- Closes the top of a machine's electrical cabinet, under a granite bed. 150 a year.
- Datum: cabinet front y = 0, middle x = 0. It lies on four level cross tubes at y 0–50, 145–195, 625–675 and 950–1,000.
- M5 threads in the first and last tube: x ±150 and ±420, y 25 and 975.
- Side tubes, level with the cross tubes, run from front to back just outside x = ±475. From y 420 back, frame plates stand on them, also at x = ±475. A rear wall stands at y = 1,000. Hinge pin heads, 10 mm across, stand at x ±456, y 10.
- Four welded pads, 60 x 40 and 10 high, carry the bed past it at x ±290, y 170 and 650.
- Five bought cable seals and edge liners for 70 x 60 ports with R10 corners, in 1.5 mm sheet: (430, 235), (±428, 470), (−425, 730), (−100, 860).
- A cable chain's end bracket takes two M4 screws from below at x −154, y 829 and 891.
- It carries leads, the chain and the inner walls of two light consoles.

The bed's weight goes through the pads, so this is only a lid. A flat sheet will do: DC01, laser cut and powder coated. The cable seals ask for 1.5 mm, and the tubes leave no span longer than 430 mm.

I make it 946 x 981 mm. That leaves 2 mm to each frame plate, to the rear wall and to the hinge pin heads, which fixes the front edge at y = 17.

The pads are welded on before the deck goes down, so each gets a window of 80 x 60, 10 mm clear all round. This takes up the frame's welding errors and leaves room for the weld beads. For the same reason the eight M5 holes are 6.6 mm. The two chain holes are 4.5 mm, since the chain bracket can follow the deck.

The sheet alone does not close the cabinet. The windows measure 60 mm from front to back and the tubes under them only 50, so a slot 5 mm wide and almost 80 long stays open in front of and behind each pad, eight in all. The 2 mm gaps along the deck's left and right edges are open too, wherever no cross tube lies below. Spilt liquid can run through onto live gear, and a small screw can drop through the slots. So I close both at assembly. Before the bed goes on, each pad gets a frame of 3 mm self-adhesive closed-cell foam, 100 x 80 outside and 56 x 36 inside, pushed down over the pad and stuck to the deck. Its opening is 2 mm small all round, so that it grips the pad, and its top stays 5.5 mm below the bed. Once the frame plates stand, and before the consoles go on, the left and right edges get a bead of non-sag sealant from front to back, smoothed level with the deck. The bead must be cut before the deck can be lifted, but the bed has to come off first anyway.

All openings have round corners, R10 at the ports to suit the seals. With no bends, one laser program makes the whole piece.

The part in CadQuery (millimetres):

```python
"""Deck."""

import cadquery as cq

SIDES = (-1, 1)
CLEAR = {3: 3.4, 4: 4.5, 5: 5.5, 6: 6.6, 8: 9, 10: 11}
FRAME_HOLE = 6.6
SHEET = 1.5
PLATE = 10
WIDTH = 1050
DEPTH = 1000
TUBE = 50
INNER = WIDTH / 2 - TUBE
FRONT_Y, REAR_Y = TUBE / 2, DEPTH - TUBE / 2
BEARER_Y = (170, 650)  # under the granite's Airy points
TOP_HOLES = (-420, -150, 150, 420)
PAD, PAD_X = (60, 40), 290
COVER_R = 4
LINER_W = 2 * INNER - 4
DECK_Y = (17, DEPTH - 2)
CONSOLE_PORT, RISER_PORT, REAR_PORT, CHAIN_PORT, PORT, PORT_R = (430, 235), (428, 470), (-425, 730), (-100, 860), (70, 60), 10
CHAIN_END = 14
X_CHAIN_HOLES = 62
X_CHAIN_Y = CHAIN_PORT[1]
X_CHAIN_FIXED = -140


def both(size, at=0):
    return at - size / 2, at + size / 2


def mean(pair):
    return sum(pair) / 2


def span(pair):
    return pair[1] - pair[0]


def windows(points, w, h, r):
    return cq.Workplane("XY").pushPoints(points).rect(w, h).extrude(SHEET).edges("|Z").fillet(r)


DECK_SCREWS = [(x, y) for x in TOP_HOLES for y in (FRONT_Y, REAR_Y)]
ENTRIES = {"Chain entry": CHAIN_PORT, "Rear entry": REAR_PORT, "Left entry": (-RISER_PORT[0], RISER_PORT[1]), "Right entry": RISER_PORT}
DECK_PORTS = [CONSOLE_PORT, *ENTRIES.values()]
BED_PADS = [(s * PAD_X, y) for y in BEARER_Y for s in SIDES]
X_CHAIN_FEET = [(X_CHAIN_FIXED - CHAIN_END, y) for y in both(X_CHAIN_HOLES, X_CHAIN_Y)]


def make_deck():
    return (
        cq.Workplane("XY")
        .moveTo(0, mean(DECK_Y))
        .rect(LINER_W, span(DECK_Y))
        .extrude(SHEET)
        .edges("|Z")
        .fillet(COVER_R)
        .faces(">Z")
        .workplane(origin=(0, 0, 0))
        .pushPoints(DECK_SCREWS)
        .hole(FRAME_HOLE)
        .pushPoints(X_CHAIN_FEET)
        .hole(CLEAR[4])
        .cut(windows(BED_PADS, PAD[0] + 2 * PLATE, PAD[1] + 2 * PLATE, PLATE))  # deeper than the tubes below; foam frames close them
        .cut(windows(DECK_PORTS, *PORT, PORT_R))
    )


result = make_deck()
```
